Above an exoskeleton's ankle a toothed sector swings out of its housing, and fingers and trouser cloth must be kept from it. The housing is an arm 32 mm high and 17 mm wide, rounded about the hinge, with a gear room 9 mm wide between two 4 mm walls. Taken from the hinge, the tooth tips run at 26.25 mm radius and rise to 55° above the forward direction; the round head of the foot's upright, 13 mm in radius, turns in the same room. The arm's top edge has an M3 thread 28 mm ahead of the hinge and a 3.2 mm hole 35.6 mm ahead. The cover meets only knocks and grease, and four are needed a year.

A thin closed shell with an inner lip would need a mould with cores. Four a year are printed in PA12 instead, which stands grease and gives under a knock.

The walls are 1.2 mm thick. The inside follows the teeth at 27 mm radius, 0.75 mm clear. The tips rise no higher than 26.25 × sin 55° = 21.5 mm, so the roof is flat inside at 22.3 mm, lower than a full arc would be. The side walls stand on the arm's two walls and straddle the 9 mm room.

Just behind the top, a lip 8.5 mm wide reaches down between the arm's walls to within 0.75 mm of the upright's head. Without it a gap 16 − 13 = 3 mm high would stand open there, too low for a finger but enough for trouser cloth to be drawn to the teeth.

A 1.5 mm tongue lies along the arm's top edge. One M3 screw holds it, and a 3 mm peg in the second hole stops it from turning.

The part in CadQuery (millimetres):

```python
"""Upper gear hood. It shuts the gear room where the sector's teeth swing out of the arm; side is +1 above, where a wiper reaches down to the hub, and -1 below, where the upright passes.
The origin lies on the hinge's axis, in the middle of the gear room's width; -x points forward, +y up, and z along the hinge."""

from math import cos, radians, sin
import cadquery as cq

CLEAR = {2: 2.4, 2.5: 2.9, 3: 3.4, 4: 4.5}
YOKE_H = 32
GEAR_ROOM = 9
FLEX_MODULE = 1.25
IDLER_Z = {"rear": 17, "front": 20}
FLEX_SECTOR_Z = 40
HOOD_WALL, HOOD_ROOM, HOOD_TOP, HOOD_WIPER = 1.2, 0.75, 22.3, (97, 120)  # guards over the sweep of the sector
HOOD_TONGUE, HOOD_SCREW_Y, HOOD_PEG = (-39, 1.5), -28, (3, 2)
IDLER_Y = -FLEX_MODULE * (FLEX_SECTOR_Z + IDLER_Z["rear"]) / 2
UPRIGHT_HEAD_R = 13


def polar(r, angle, about=(0, 0)):
    return about[0] + r * cos(radians(angle)), about[1] + r * sin(radians(angle))


def tip_radius(module, teeth, shift=0):
    return module * (teeth / 2 + 1 + shift)


def level(z):
    return cq.Workplane("XY", origin=(0, 0, z))


def prism(corners, half):
    """A prism through corners (x, y) or (x, y, radius), half to either side of the middle."""
    body = level(-half).polyline([c[:2] for c in corners]).close().extrude(2 * half)
    for corner in corners:
        if len(corner) > 2:
            body = body.edges(cq.selectors.NearestToPointSelector((*corner[:2], 0))).fillet(corner[2])
    return body


def arm_side(front, half):
    """An arm seen along the flexion axis: round about the ankle, square at front."""
    edge = YOKE_H / 2
    return (
        level(-half)
        .moveTo(0, -edge)
        .threePointArc((edge, 0), (0, edge))
        .lineTo(front, edge)
        .lineTo(front, -edge)
        .close()
        .extrude(2 * half)
    )


r, edge, wall, half = tip_radius(FLEX_MODULE, FLEX_SECTOR_Z) + HOOD_ROOM, YOKE_H / 2, HOOD_WALL, GEAR_ROOM / 2
front, tongue = HOOD_TONGUE
rear = polar(edge, 180 - HOOD_WIPER[1])

outside = prism(
    [(front, 0), (front, HOOD_TOP + wall), (-6, HOOD_TOP + wall, 8), (rear[0], rear[1] + wall), (rear[0], 0)],
    half + wall,
)
inside = prism(
    [(front, 0), (front, HOOD_TOP), (-6.5, HOOD_TOP, 7), (rear[0] - 3.5, rear[1] + wall), (rear[0] - 3.5, 0)],
    half,
)

hood = (
    level(-half - wall)
    .circle(r + wall)
    .extrude(2 * (half + wall))
    .intersect(outside)
    .union(prism([(front, edge), (front, edge + tongue), (-edge, edge + tongue), (-edge, edge)], half + wall))
    .cut(arm_side(front - 1, half + wall))
)
hood = hood.cut(level(-half).circle(r).extrude(2 * half).intersect(inside))

wiper = (
    level(-half + 0.25)
    .circle(edge + 0.5)
    .circle(UPRIGHT_HEAD_R + HOOD_ROOM)
    .extrude(2 * (half - 0.25))
    .intersect(prism([(0, 0), *(polar(r, 180 - a) for a in HOOD_WIPER)], half))
    .intersect(outside)
)
peg = cq.Workplane("XZ", origin=(IDLER_Y, edge, 0)).circle(HOOD_PEG[0] / 2).extrude(HOOD_PEG[1])
screw = cq.Workplane("XZ", origin=(HOOD_SCREW_Y, edge + tongue, 0)).circle(CLEAR[3] / 2).extrude(tongue)

result = hood.union(wiper).union(peg).cut(screw)
```
